Two quarter-turn latches hold down the lid of a spraying robot. Each hangs knob down beneath the lid's sloping rear panel, where a hand reaches it through a door behind. Something must carry the latch under that slope.

- The panel is 2 mm aluminium and falls 25.8 degrees toward the rear.
- The latch's axis is vertical. Its mounting face lies 50 mm below the panel's inner surface, measured on that axis.
- The latch needs a 22.5 mm hole with two flats 20.5 mm apart, across the machine. Its 26 mm nut and its cam, which sweeps a radius of 40 mm, go on from above, from the front or rear.
- Locked, the cam points rearward, and its end lies under the rim of the band, the wall on which the lid rests. The rim begins 28 mm behind the latch's axis.
- A hand pulling at the locked lid loads each latch with 200 N, parallel to its axis but at the cam's end, 28 to 40 mm behind it.
- The lid is painted after this part is on it.
- 40 a year.

I bend a stirrup: a flat bottom for the latch and two legs up to the lid, 92 mm apart inside so that the cam clears them. It stays open front and rear, so the nut and the cam go in from there. At 48 mm long it ends 4 mm short of the band's rim. The legs' top edges are cut at 25.8 degrees to lie on the slope, and they are welded to it. That asks for an alloy that welds to the lid, so it is 5052 like the panel.

The thickness comes from the pull. 200 N in the middle of a 95 mm span makes 4.75 N m. Beside the hole, 25.5 mm of the 48 mm width is left. In 3 mm sheet that is 124 MPa, taking the legs as hinges. The cam's end also twists the bottom, with up to 200 N x 40 mm = 8 N m, half of it toward each leg. The hole leaves two strips of 12.75 mm to carry that, which adds 61 MPa of shear and makes 163 MPa in all, after von Mises. 5052-H32 yields at 159 MPa at the least, so with hinged legs 3 mm would fall just short.

But the legs are bent from the same sheet, and the corners are stiff. As a frame 48 mm high, hinged only at the lid, its corners take 3 x 200 N x 95 mm / (8 x (3 + 2 x 48 / 95)) = 1.78 N m off the middle. That leaves 2.97 N m, or 78 MPa, and 132 MPa with the twist. So 3 mm holds, with a sixth to spare. In 2 mm the bending alone would be 175 MPa, beyond yield.

The laser cuts the hole with its two flats, which stop the latch from turning with its knob.

CAD program (CadQuery, mm):

```python
"""Latch bracket."""

import math
import cadquery as cq

PANEL_HOLE, LATCH_FLATS = 22.5, 20  # IEC 60947-5-1 panel cut-out; a latch's has two flats
ALU_T = 2
BAND_TOP = 1025
DOOR_SEAL_H = 14
DOOR_SQUEEZE = 1.8
DOOR_FACE = ALU_T + DOOR_SEAL_H - DOOR_SQUEEZE
LID_TOP, LID_FLAT, LID_BASE = 1115, (1390, 1430), (1740, 1490)
SEAL_T = 6
SEAL_SQUEEZE = 2.2
LID_FOOT = BAND_TOP + SEAL_T - SEAL_SQUEEZE
LID_H = LID_TOP - LID_FOOT - 1.5
END_SLOPE = math.degrees(math.atan2(LID_H, (LID_BASE[0] - LID_FLAT[0]) / 2))
LID_LATCH_X = 817
LATCH_BRACKET = (48, 86)
LATCH_BRACKET_T = 3


def latch_hole(x, y, t):
    flats = cq.Workplane("XY").center(x, y).rect(2 * PANEL_HOLE, LATCH_FLATS + 0.5).extrude(t)
    return cq.Workplane("XY").center(x, y).circle(PANEL_HOLE / 2).extrude(t).intersect(flats)


CAM_Z = -DOOR_FACE - ALU_T
CAM_T = 3
LID_LATCH_Z = BAND_TOP - ALU_T + CAM_Z - CAM_T  # the cams turn under the band's rim

slope, t = math.radians(END_SLOPE), LATCH_BRACKET_T
height = LID_TOP - (LID_LATCH_X - LID_FLAT[0] / 2) * math.tan(slope) - ALU_T / math.cos(slope) - LID_LATCH_Z - 2 * t
length, width = LATCH_BRACKET
half = length / 2
fall = half * math.tan(slope)

# a stirrup whose legs are cut to the lid's rear slope; the latch's axis is z
inside = (
    cq.Workplane("XY", origin=(0, 0, t))
    .box(2 * length, width + 2 * t, 2 * height, centered=(True, True, False))
    .edges("|X and <Z")
    .fillet(t)
)
bracket = (
    cq.Workplane("XZ", origin=(0, width / 2 + 2 * t, 0))
    .polyline([(-half, 0), (half, 0), (half, 2 * t + height - fall), (-half, 2 * t + height + fall)])
    .close()
    .extrude(width + 4 * t)
    .edges("|X and <Z")
    .fillet(2 * t)
    .cut(inside)
    .cut(latch_hole(0, 0, t))
)

result = bracket
```
